Hard stops end the travel of a robot's shoulder and elbow if the controller fails. A lug on the arm swings round the joint and meets a urethane buffer that this block carries. The shoulder has two blocks, each with one buffer; the elbow has one with a buffer at both ends. That makes 600 blocks a year.

Radii are from the joint's axis, heights from the face that the block stands on.

- Face: M12 threads at radius 193 mm, at −12°, 0° and 12°. A reducer's flange covers it out to 164 mm, and it ends at 222 mm.
- Lug: at the buffer's height 39 mm wide, centred on radius 193 mm and reaching ±11.8°; it begins 5 mm up.
- At the end of travel the lug's middle is 38° from the block's. It should touch 2 to 3° later.
- Buffer: 20 mm across, 12 mm high, on an M6 × 10 stud.
- Load: 63 kN from a stalled drive. A full-speed hit brings about 3,000 J.

The angles set the length. Of the 38°, the lug takes 11.8°, the buffer 12 / 193 = 3.6° and the free travel 2.6°, which leaves 20° to each side of the middle. The block is a 40° piece of a ring, 42 mm wide to cover the lug, from radius 172 to 214 mm, so it clears the reducer by 8 mm.

It is plasma-cut from 25 mm S355 plate, then drilled and tapped in a jig. The thickness gives the 20 mm buffer a full seat and overlaps the lug by 20 mm. Both ends are tapped M6, so one part fits all three places.

Three M12 screws of class 12.9 hold it. Under 63 kN it may slip by the 0.75 mm of play in its holes; then the screws carry in shear, good for 3 × 84.3 mm² × 720 MPa = 182 kN. The full-speed hit is not covered: 3,000 J over 12 mm would mean 250 kN even at a steady force, and a urethane buffer this small takes less than 100 J before it is crushed, so the screws shear. A keyed seat alone would only pass the blow on to the lug. It takes an absorber that yields steadily over 50 mm: 3,000 J / 50 mm + 63 kN from the drive = 123 kN, which the screws hold.

The brief has no room for one. Even if the block ended 15 mm from its first screw, only 24 mm would be left in front of it when the lug touches. Were all of that stroke, the force would still be 3,000 J / 24 mm + 63 kN = 188 kN, more than the screws carry.

An absorber with 50 mm of stroke is taken as 80 mm long. That is 20° more than the buffer, and the joint runs on 2.5° + 15° = 17.5° past its end. The lead engineer must choose where this comes from before any block is made:

- Keep the travel: the threads of the shoulder's two blocks move back by 20°. The elbow's one block stops both ways and cannot, so there the arm's two lugs each move 20° toward the other and become one. Both joints, and the balancer's rod with the shoulder, must be free to run on by 17.5°.
- Keep the threads and lugs: the travel ends 20° sooner at each end, and the joints run on within today's travel. The shoulder then has 100° instead of 140°, the elbow 185° instead of 225°.

Either way, an absorber for 123 kN that fits the block's 42 mm of width is still to be found, and the block's ends must be drawn to hold it. Until then the model has the block with its ends tapped for the urethane buffer, which doesn't stop a full-speed hit.

CAD program (CadQuery, mm):

```python
"""Stop block."""

import math
import cadquery as cq


def polar(radius, angle):
    return (radius * math.cos(math.radians(angle)), radius * math.sin(math.radians(angle)))


PITCH = {3: 0.5, 4: 0.7, 6: 1, 8: 1.25, 10: 1.5, 12: 1.75, 16: 2, 20: 2.5}
CLEARANCE = {3: 3.4, 4: 4.5, 6: 6.6, 8: 9, 10: 11, 12: 13.5, 16: 17.5, 20: 22}
STOP_RADIUS, STOP_WIDTH, STOP_THICK, STOP_SPAN = 193, 42, 25, 40  # the hard stops' blocks
BUFFER_STUD = 10
STOP_ENDS = [
    cq.Plane(
        origin=(*polar(STOP_RADIUS, side * STOP_SPAN / 2), STOP_THICK / 2),
        xDir=(0, 0, 1),
        normal=(*polar(1, side * (90 + STOP_SPAN / 2)), 0),
    )
    for side in (1, -1)
]


def stop_screws(*angles):
    return [polar(STOP_RADIUS, angle + a) for angle in angles for a in (-12, 0, 12)]


inner = STOP_RADIUS - STOP_WIDTH / 2
outer = STOP_RADIUS + STOP_WIDTH / 2

block = (
    cq.Workplane("XY")
    .moveTo(*polar(inner, -STOP_SPAN / 2))
    .lineTo(*polar(outer, -STOP_SPAN / 2))
    .threePointArc((outer, 0), polar(outer, STOP_SPAN / 2))
    .lineTo(*polar(inner, STOP_SPAN / 2))
    .threePointArc((inner, 0), polar(inner, -STOP_SPAN / 2))
    .close()
    .extrude(STOP_THICK)
    .faces(">Z")
    .workplane(origin=(0, 0, 0))
    .pushPoints(stop_screws(0))
    .hole(CLEARANCE[12])
)

# M6 tapped holes for the buffers: the thread, then the tap drill
thread_depth = BUFFER_STUD + 3
for end in STOP_ENDS:
    for d, depth in ((6, thread_depth), (6 - PITCH[6], thread_depth + 2.5 * PITCH[6])):
        block = block.cut(cq.Workplane(end).circle(d / 2).extrude(-depth))

result = block
```
